- Fills the gap between the end of a bridge plate and the arm it is screwed to, so that tightening bends neither.
- Datum: centre of the plate's end face, 108 mm wide and 10 high.
- Two M4 screws cross the gap at ±45 mm, at mid-height.
- The gap is measured on each machine: usually 0.3 to 0.6 mm.
- A ledge closes the joint from below, and the plate is already in place when the shim goes in.
- Clamped flat, in the rain, between coated aluminium parts.
- One at each end, so 400 a year.

Since the gap differs from machine to machine, thickness is chosen and not machined: the same outline is cut from 0.3, 0.38, 0.46 and 0.61 mm sheet. The steps are at most 0.15 mm, which is the most the screws can still pull in. The middling 0.46 is the nominal size.

Laser cutting needs no tool and handles all four sheets with one drawing. Stainless 304 stands the rain without a coating, which would alter the thickness.

The shim covers the whole 108 × 10 mm face, so the arm is supported right across. Its two 4.5 mm slots run from the screw line out through the lower edge. It can be dropped in from above over loosened screws, and swapped without taking them out. A strip 2.75 mm high above each slot holds the shim together.

The part in CadQuery (millimetres):

```python
"""Top shim. Fills the gap that is measured between top plate and arm, so that the screws draw nothing out of place; cut from 0.3, 0.38, 0.46 and 0.61 sheet"""

import cadquery as cq

CLEARANCE = {3: 3.4, 4: 4.5, 5: 5.5, 8: 9.0}
ARM_TOP = 76
TOP_PLATE_D, TOP_PLATE_T, TOP_SCREW_Y = 108, 10, 45
TOP_SHIM_T = 0.46
ARM_TOP_SCREWS = [(s * TOP_SCREW_Y, ARM_TOP - TOP_PLATE_T / 2) for s in (-1, 1)]

shim = (
    cq.Workplane("XY")
    .rect(TOP_PLATE_D, TOP_PLATE_T)
    .extrude(TOP_SHIM_T)
    .faces(">Z")
    .workplane(origin=(0, 0, 0))
    .pushPoints([(y, -TOP_PLATE_T / 2) for y, _ in ARM_TOP_SCREWS])
    .slot2D(TOP_PLATE_T + CLEARANCE[4], CLEARANCE[4], 90)
    .cutThruAll()
)

result = shim
```
